A mower's batteries and control electrics stand in an open-topped steel box under a sloping sheet cover. The joint between them must keep out dust and splashed water, to IP54.

- The box's rim is the bare edge of 3 mm sheet: a front 500 mm long over its corners, and two sides that run back 164 mm along the slope.
- With the cover screwed down, its flat underside is 4.4 mm from the rim.
- At the rear the cover has a lip that hangs down outside the box, so no seal is needed there.
- The box is welded, so its rim is not quite even.
- The cover comes off for service and goes back on.
- 600 a year.

A sheet edge that is not quite even needs something soft that springs back after every service. Closed-cell foam does that and soaks up no water. At 6 mm thick it is squeezed by 1.6 mm, about a quarter. A place where the rim is more than 1.6 mm low would leak, so each box needs a look at the mark that the rim leaves in the foam.

Only three sides need sealing, so it is one U, cut flat from sheet, with no joints at the corners. The strip is 17 mm wide against a 3 mm rim. That leaves about 7 mm on each side of the rim, for a cover that is put back slightly out of place. Its ends butt against the cover's lip at the rear corners, which is a place to watch in a spray test. Glued to the cover, it comes away with it.

Both legs run back to x = -170, so that their ends press against the cover's lip where it lies on the box's back. Legs 10 mm shorter would miss IP54 at those two corners: each end would leave a hole some 6 mm long and 4.4 mm high into the box, where not even a wire of 1 mm may enter.

The model, in CadQuery:

```python
"""Box gasket. Seals the box's front and sides; the cover's lip hangs over its rear edge."""

import cadquery as cq

BOX_HALF = 250
GASKET_T = 6

half = [(-12, BOX_HALF - 10), (-170, BOX_HALF - 10), (-170, BOX_HALF + 7), (5, BOX_HALF + 7)]  # the legs' ends press against the cover's lip

result = (
    cq.Workplane("XY")
    .polyline(half + [(x, -y) for x, y in reversed(half)])
    .close()
    .extrude(GASKET_T)
)
```
